Customers fit this four-way arm to a micro servo to drive several wire linkages at once.
- Servo spline: 24 teeth, 3.92 mm over the tips and 3.52 mm at the roots, 3.1 mm long. Its end stands 3.3 mm above the case.
- A nub on the case, 5.5 mm from the axis, rises to 2.6 mm below the spline's end.
- Retaining screw: 1.6 × 4 mm, head 3.04 mm across, into a pilot 3.7 mm deep.
- The arm should stay on by hand before the screw is driven.
- Links are 0.9 mm wire. One opposed pair of rows needs radii of 5, 7, 9, 11 and 13 mm; the pair at right angles needs 4 and 6 mm.
- The servo stalls at 0.118 N·m, or 9 N at 13 mm.
- 200,000 a year, in damp air, −10 to 50 °C.

Acetal is tough, slides well on wire and takes up little water, and one injection moulding makes the whole arm.

The plate is 1.4 mm thick. The long arms taper from 5.4 to 3.9 mm. At the hub's edge, 9 N × 10.1 mm on a section 5.1 × 1.4 mm gives about 15 MPa. Inside corners are rounded to 0.5 mm. The wire holes are 1 mm, with 1.2 mm of material beyond the last one.

The hub is 4 mm high and points toward the servo, so the plate passes well above the nub. Its socket is 2.5 mm deep, which leaves 0.8 mm between hub and case. Three grooves are 0.06 mm tight on the diameter, for the push fit; the others have 0.02 mm of play.

A 0.8 mm floor separates socket and screw recess, so the screw reaches 3.2 mm into its pilot.

CAD program (CadQuery, mm):

```python
"""Cross horn, drawn upside down: the plate's outer face lies on z = 0 and the hub points up; on the servo the hub points down."""

from math import cos, radians, sin
import cadquery as cq

INSIDE_R = 0.3
LEAD_IN = 0.2
SPLINE_TEETH, SPLINE_D = 24, 3.92
SPLINE_ROOT_D = 3.52
HORN_T, HORN_HUB_D, HORN_HUB_H, HORN_DRAFT, HORN_BLEND_R = 1.4, 5.8, 4.0, 1, 0.5
SOCKET_L, SPLINE_PLAY, HORN_HEAD_ROOM_D, HORN_HEAD_ROOM_H = 2.5, 0.02, 3.6, 0.7
SPLINE_GRIP, GRIP_TEETH = 0.06, 3  # three grooves of each socket are so much tight, for a push fit of about 10 N
ROD_HOLE_D, HORN_SCREW_HOLE_D = 1.0, 1.9
ARM_HOLES = (5, 7, 9, 11, 13)
SHORT_HOLES = (4, 6)
CROSS_ARM = (14.7, 5.4, 3.9, 1.5)
SHORT_ARM = (7.8, 4.4, 4.0, 1.8)


def polar(r, angle):
    return r * cos(radians(angle)), r * sin(radians(angle))


def serration(play=0.0, grip=0.0):
    """The 24-tooth, 3.92 mm servo spline; a socket has play, but grips at a few teeth."""
    step = 360 / SPLINE_TEETH
    tooth = [(SPLINE_ROOT_D, -0.42), (SPLINE_D, -0.1), (SPLINE_D, 0.1), (SPLINE_ROOT_D, 0.42)]
    fits = [play if k % (SPLINE_TEETH // GRIP_TEETH) else -grip for k in range(SPLINE_TEETH)]
    return [polar((d + fit) / 2, (k + part) * step) for k, fit in enumerate(fits) for d, part in tooth]


def arms(sizes):
    """Two opposite arms along x, with sharp tips."""
    length, root_w, tip_w, _ = sizes
    return [
        (0, -root_w / 2),
        (length, -tip_w / 2),
        (length, tip_w / 2),
        (0, root_w / 2),
        (-length, tip_w / 2),
        (-length, -tip_w / 2),
        (0, -root_w / 2),
    ]


def rows(radii, *angles):
    return [polar(r, a) for a in angles for r in radii]


# One outline, with its inside corners rounded.
inside = CROSS_ARM[1] / 2 + HORN_BLEND_R
plate = (
    cq.Sketch()
    .polygon(arms(CROSS_ARM), angle=90)
    .polygon(arms(SHORT_ARM))
    .clean()
    .vertices(cq.selectors.BoxSelector((-inside, -inside, -1), (inside, inside, 1)))
    .fillet(HORN_BLEND_R)
    .reset()
    .vertices(">Y or <Y")
    .fillet(CROSS_ARM[3])
    .reset()
    .vertices(">X or <X")
    .fillet(SHORT_ARM[3])
    .reset()
)

# A flat plate under a hub that takes the 24-tooth, 3.92 mm spline.
hub = cq.Workplane("XY").circle(HORN_HUB_D / 2).extrude(HORN_HUB_H, taper=HORN_DRAFT)
horn = (
    cq.Workplane("XY")
    .placeSketch(plate)
    .extrude(HORN_T, taper=HORN_DRAFT)
    .union(hub)
    .faces(">Z")
    .edges()
    .fillet(LEAD_IN)
    .edges(cq.selectors.NearestToPointSelector((0, 0, HORN_T)))  # where the plate surrounds the hub
    .fillet(INSIDE_R)
)

socket = (
    cq.Workplane("XY", origin=(0, 0, HORN_HUB_H))
    .polyline(serration(SPLINE_PLAY, SPLINE_GRIP))
    .close()
    .extrude(-SOCKET_L)
)
lead_in = cq.Solid.makeCone(
    SPLINE_ROOT_D / 2 - 0.1, SPLINE_D / 2 + 0.1, 2 * LEAD_IN, pnt=cq.Vector(0, 0, HORN_HUB_H - 2 * LEAD_IN)
)

result = (
    horn.cut(socket)
    .cut(cq.Workplane(obj=lead_in))
    .faces("<Z")
    .workplane(origin=(0, 0, 0))
    .cboreHole(HORN_SCREW_HOLE_D, HORN_HEAD_ROOM_D, HORN_HEAD_ROOM_H)
    .faces(">Z")
    .workplane(origin=(0, 0, 0))
    .pushPoints(rows(ARM_HOLES, 90, 270) + rows(SHORT_HOLES, 0, 180))
    .hole(ROD_HOLE_D)
)
```
